Rain dripping off a car runs into a robot through the gap round its lifting pad, which is 196 mm across, and must be caught and drained before it meets the electronics. On the pad's axis, with heights from the floor: the cover's flat underside is at 133 mm and drops about 3 mm toward the front; a foam strip seals to it and is squeezed to 2 mm. A bellows of 182 mm bore has a foot flange 214 mm across, bedded in sealant and clamped by six M3-size screws on a 206 mm circle. Four of these screws, the ones off the cross axis, meet threaded standoffs whose tops are at 85.5 mm. A drain hose of 6 mm bore waits 107 mm to the right and 20 mm behind. A mains filter stands 117 mm from the axis. Volume: 200 a year.

A ring-shaped trough with bosses and a hose spigot has many small features, but all of them point up or down. A plain two-plate mould without slides makes it in one watertight piece. ABS in a V-0 grade is used, as mains parts stand beside it.

The floor is 3 mm thick with its top at 90 mm, and starts at the bellows' bore. The outer wall, 229 mm across, stays 2.5 mm off the filter. Its top follows the cover 2 mm below it, so the foam is squeezed evenly. The wall tapers by 0.7 degrees on both faces for release.

Four bosses reach down 1.5 mm onto the standoffs. The two other screws cut their thread in blind bosses, which cannot leak. The spigot is 6.6 mm outside, to grip the hose. Its bore runs 0.8 mm into the rounding at the wall's foot, so it is cut from 1 mm above the floor. Cut from the floor's top, it would leave the rounding hanging over it as a skin at most 0.25 mm thick, which would mould badly and catch dirt. The cut is 13 mm deep, which just opens the spigot's lower end. The floor is level, so a film of water stays behind.

CAD program (build123d, mm):

```python
"""Gutter. Carries the bellows' foot, and drains what runs in round the pad."""

import math
from build123d import *

FOOT = (Align.CENTER, Align.CENTER, Align.MIN)
HEAD = (Align.CENTER, Align.CENTER, Align.MAX)
SIDES = (1, -1)  # left, right
UP = (0, 0, 1)
DOWN = (0, 0, -1)
LEFT = (1, 0, 0)


def sin(degrees):
    return math.sin(math.radians(degrees))


def cos(degrees):
    return math.cos(math.radians(degrees))


def tan(degrees):
    return math.tan(math.radians(degrees))


def both(*points):
    """Each point with its mirror image in x."""
    return [(side * x, *rest) for x, *rest in points for side in SIDES]


def ring(radius, count, start=0):
    return [(radius * cos(start + k * 360 / count), radius * sin(start + k * 360 / count)) for k in range(count)]


WALL = 3
TOP_Z = 136
GASKET_T = 2
ROOF_Y, ROOF_R = -40, 950  # where the roof starts to fall, and its radius
CLEAR = {2.5: 2.9, 3: 3.4, 4: 4.5}
PILOT = {2.2: 1.8, 2.9: 2.3, 3.5: 2.8}  # for screws that cut their thread in plastic
MOULD_DRAFT = 0.7
PLATE_T = 3
LIFT_Z = 57.5
LIFT_DECK = LIFT_Z + PLATE_T
GUTTER_Z, GUTTER_IN, GUTTER_OUT, GUTTER_BOSS = 87, 91, 114.5, 6.5
GUTTER_FLOOR = GUTTER_Z + WALL
FOOT_RING = (99, 107)
RING_SCREWS = 6
FOOT_SCREWS = ring(sum(FOOT_RING) / 2, RING_SCREWS)
LEGS, RING_BOSSES, LEG_L, RING_PILOT = [p for p in FOOT_SCREWS if abs(p[1]) > 1], both((sum(FOOT_RING) / 2, 0)), 25, 8
DRAIN = (-107, 20)
SPIGOT = (6.6, 9, 4)


def facing(point, way, x_dir=None):
    """The place at point whose z runs along way."""
    return Location(Plane(point, x_dir=x_dir, z_dir=way))


def roof_block(inset):
    """All that lies under the roof."""
    with BuildPart() as block:
        with BuildSketch(Plane.YZ):
            with BuildLine():
                radius, fall = ROOF_R - inset, 18
                front = (ROOF_Y - radius * sin(fall), TOP_Z - ROOF_R + radius * cos(fall))
                TangentArc((ROOF_Y, TOP_Z - inset), front, tangent=(-1, 0))
                Polyline(front, (front[0], 0), (220, 0), (220, TOP_Z - inset), (ROOF_Y, TOP_Z - inset))
            make_face()
        extrude(amount=220, both=True)
    return block.part


def blind(d, depth):
    Cylinder(d / 2, depth, align=HEAD, mode=Mode.SUBTRACT)


def on(z, points, way=UP):
    """Places at these x, y and height z that face this way."""
    return [facing((x, y, z), way, LEFT) for x, y in points]


def section(*points):
    """Half of a round piece's section, from radius and height."""
    with BuildSketch(Plane.XZ) as half:
        Polygon(*points, align=None)
    return half.sketch


taper = (TOP_Z - GUTTER_Z) * tan(MOULD_DRAFT)
with BuildPart() as gutter:
    revolve(section((GUTTER_IN, GUTTER_Z), (GUTTER_OUT, GUTTER_Z), (GUTTER_OUT - taper, TOP_Z), (GUTTER_OUT - WALL + taper, TOP_Z), (GUTTER_OUT - WALL, GUTTER_FLOOR),
                    (GUTTER_IN + 0.1, GUTTER_FLOOR)), Axis.Z)
    fillet([e for e in gutter.edges().filter_by(GeomType.CIRCLE) if abs(e.radius - GUTTER_OUT + WALL) < 0.01], WALL / 2)
    add(roof_block(WALL + GASKET_T), mode=Mode.INTERSECT)
    for points, d, long in ((LEGS, GUTTER_BOSS, GUTTER_Z - LIFT_DECK - LEG_L), (RING_BOSSES, GUTTER_BOSS, RING_PILOT - 1), ([DRAIN], *SPIGOT[:2])):
        with Locations(on(GUTTER_Z, points, DOWN)):
            Cone(d / 2, d / 2 - long * tan(MOULD_DRAFT), long, align=FOOT)
    for points, d, deep in ((LEGS, CLEAR[3], 12), (RING_BOSSES, PILOT[2.9], RING_PILOT), ([DRAIN], SPIGOT[2], 12)):  # the standoffs close the first, the second are blind
        with Locations(on(GUTTER_FLOOR + 1, points)):  # from 1 over the floor, for the drain runs into the rounding at the wall's foot
            blind(d, deep + 1)

result = gutter.part
```
